Two facing jaws catch an M3 screw, 10 to 20 mm long with a 6.0 to 6.5 mm head, and must let it through when a 5 mm bit pushes with 30 N. With the 3.5 mm pivot as datum, the bit axis is 8.25 mm inward, the holder has an 11 mm slot whose floor is 2.75 mm inward and whose underside is 5 mm below, and a 6 mm spring pushes outward with 9 N, 12.5 mm above, from a seat to be 10 mm from the bit axis. The work lies 29.5 mm below, at the bottom of a recess 24 mm across and 20 mm deep, and must never be touched; a crash puts 40 N upward on each tip, screws arrive from a tube leaning 26°, and 800 jaws are made a year for front and rear.

Constant rubbing by screws and bits calls for O1 tool steel, milled, hardened to 58 HRC and ground where it fits or stops, then nickel plated. The shape is symmetrical, with the pivot hole led in from both sides, so one jaw serves front and rear.

A funnel narrows from 9.8 to 7.0 mm and leads to an 80° seat and a shank hole 3.2 mm across flats. Both are a square vee, so the head bears on flats and cannot wedge at the parting edges. A 6.5 mm head needs (3.25 − 1.6) / cos 45° = 2.33 mm per jaw, 25 mm below the pivot: 5.3°. The 17 mm tail meets the slot floor at 8°.

The tip is 28 mm below the pivot. It dips 0.9 mm when fully open, which leaves 0.6 mm over the work. Hollowed flanks and a tapered nose keep the open pair within 20.7 mm in the recess.

The model, in CadQuery:

```python
"""Jaw."""

from math import cos, radians, sin, tan
import cadquery as cq

PASSAGE_D = 7.0                 # for M3 screws 10 to 20 long, with heads of 6.0 to 6.5
SHANK_HOLE_D = 3.2              # M3 shank
LEAD_IN = 0.3
HOLDER_T = 11
HOLDER_H = 27
EAR_SPAN = 22
JAW_SLOT_W = 11
PIVOT_Y, PIVOT_Z = (HOLDER_T + EAR_SPAN) / 4, -22
PIVOT_D = 3.5
JAW_PLAY = 0.1
JAW_TAIL, JAW_REACH, JAW_OPEN = 17, 28, 8
TAIL_CHAMFER, TIP_CHAMFER = 2.8, 0.5
KNEE, WAIST, NOSE = 3.5, 17, 21                 # where the hollow flank starts and ends, and where the nose slopes
WAIST_T, TIP_T = 6, 3.5                         # from the parting plane
TIP_W, TAPER_L = 9, 9
BELLY_TOP, BELLY_GAP = 0.5, 0.02
VENT_GAP, JAW_ROOT_R = 0.6, 0.5                 # the blow air leaves by the gap under the holder
FUNNEL_D, FUNNEL_L = 9.8, 7
SEAT_ANGLE, LAND_L, VEE_R = 80, 3, 1
SPRING_ARM = 12.5
TAIL_POCKET_D, SPRING_TOP_Y = 7, 10             # in the jaw's tail
JAW_W = JAW_SLOT_W - JAW_PLAY
JAW_BACK = EAR_SPAN / 2 - PIVOT_Y
JAW_BELLY = PIVOT_Y - HOLDER_T / 2 - BELLY_GAP
JAW_STEP = -HOLDER_H - VENT_GAP - PIVOT_Z
TAIL_INNER = (JAW_BELLY + BELLY_GAP - JAW_TAIL * sin(radians(JAW_OPEN))) / cos(radians(JAW_OPEN))
LAND_Z = LAND_L - JAW_REACH
SEAT_SLOPE = tan(radians(SEAT_ANGLE / 2))


def jaw_outline():
    """The front jaw from the side: toward the parting plane and up, the pivot at the origin."""
    waist, tip = PIVOT_Y - WAIST_T, PIVOT_Y - TIP_T
    return (
        cq.Workplane("YZ")
        .moveTo(waist, -NOSE)
        .lineTo(waist, -WAIST)
        .tangentArcPoint((-JAW_BACK, -KNEE), relative=False)
        .lineTo(-JAW_BACK, JAW_TAIL)
        .lineTo(TAIL_INNER, JAW_TAIL)
        .lineTo(JAW_BELLY, -BELLY_TOP)
        .lineTo(JAW_BELLY, JAW_STEP)
        .lineTo(PIVOT_Y, JAW_STEP)
        .lineTo(PIVOT_Y, -JAW_REACH)
        .lineTo(tip, -JAW_REACH)
        .close()
    )


def jaw_funnel():
    """Radius and height of the funnel's mouth, and of its throat, where the passage begins."""
    return [(FUNNEL_D / 2, JAW_STEP), (PASSAGE_D / 2, JAW_STEP - FUNNEL_L)]


def jaw_channel():
    """The room in the shut jaws, about z: a round passage that ends in a square seat and shank hole, with two corners on the parting plane."""
    half = [(SHANK_HOLE_D / 2, -JAW_REACH), (SHANK_HOLE_D / 2, LAND_Z), (SHANK_HOLE_D / 2 - LAND_Z * SEAT_SLOPE, 0)]
    seat = (
        cq.Workplane("XZ")
        .polyline(half + [(-x, z) for x, z in reversed(half)])
        .close()
        .extrude(JAW_REACH, both=True)
    )
    passage = (
        cq.Workplane("XZ")
        .polyline([(0, -JAW_REACH), (PASSAGE_D / 2, -JAW_REACH), *reversed(jaw_funnel()), (0, JAW_STEP)])
        .close()
        .revolve(360, (0, 0), (0, 1))
    )
    # Only the vee's roots are round; its flats run out straight to the parting plane
    return (
        seat.rotate((0, 0, 0), (0, 0, 1), 45)
        .intersect(seat.rotate((0, 0, 0), (0, 0, 1), -45))
        .edges()
        .filter(lambda e: abs(e.Center().x) < VEE_R)
        .fillet(VEE_R)
        .intersect(passage)
    )


channel = jaw_channel()
jaw = (
    jaw_outline()
    .extrude(JAW_W / 2, both=True)
    .edges(cq.selectors.NearestToPointSelector((0, JAW_BELLY, JAW_STEP)))
    .fillet(JAW_ROOT_R)
    .edges(cq.selectors.NearestToPointSelector((0, PIVOT_Y - TIP_T, -JAW_REACH)))
    .chamfer(TIP_CHAMFER)
)

# Tapered nose and chamfered tail
side = [
    (TIP_W / 2, -JAW_REACH),
    (JAW_W / 2, TAPER_L - JAW_REACH),
    (JAW_W / 2, JAW_TAIL - TAIL_CHAMFER),
    (JAW_W / 2 - TAIL_CHAMFER, JAW_TAIL),
]
front = (
    cq.Workplane("XZ")
    .polyline(side + [(-x, z) for x, z in reversed(side)])
    .close()
    .extrude(PIVOT_Y, both=True)
)
jaw = jaw.intersect(front)

# Pivot hole, led in from both sides, since one jaw serves front and rear
for face in (">X", "<X"):
    jaw = jaw.faces(face).workplane(origin=(0, 0, 0)).cskHole(PIVOT_D, PIVOT_D + 2 * LEAD_IN, 90)

# Half of the screw's channel
jaw = jaw.cut(channel.translate((0, PIVOT_Y, 0)))

# Spring pocket, its corner rounded for the quench
pocket = (
    cq.Workplane("XZ", origin=(0, PIVOT_Y - SPRING_TOP_Y, SPRING_ARM))
    .circle(TAIL_POCKET_D / 2)
    .extrude(-PIVOT_Y)
    .faces("<Y")
    .edges()
    .fillet(JAW_ROOT_R)
)
result = jaw.cut(pocket)
```
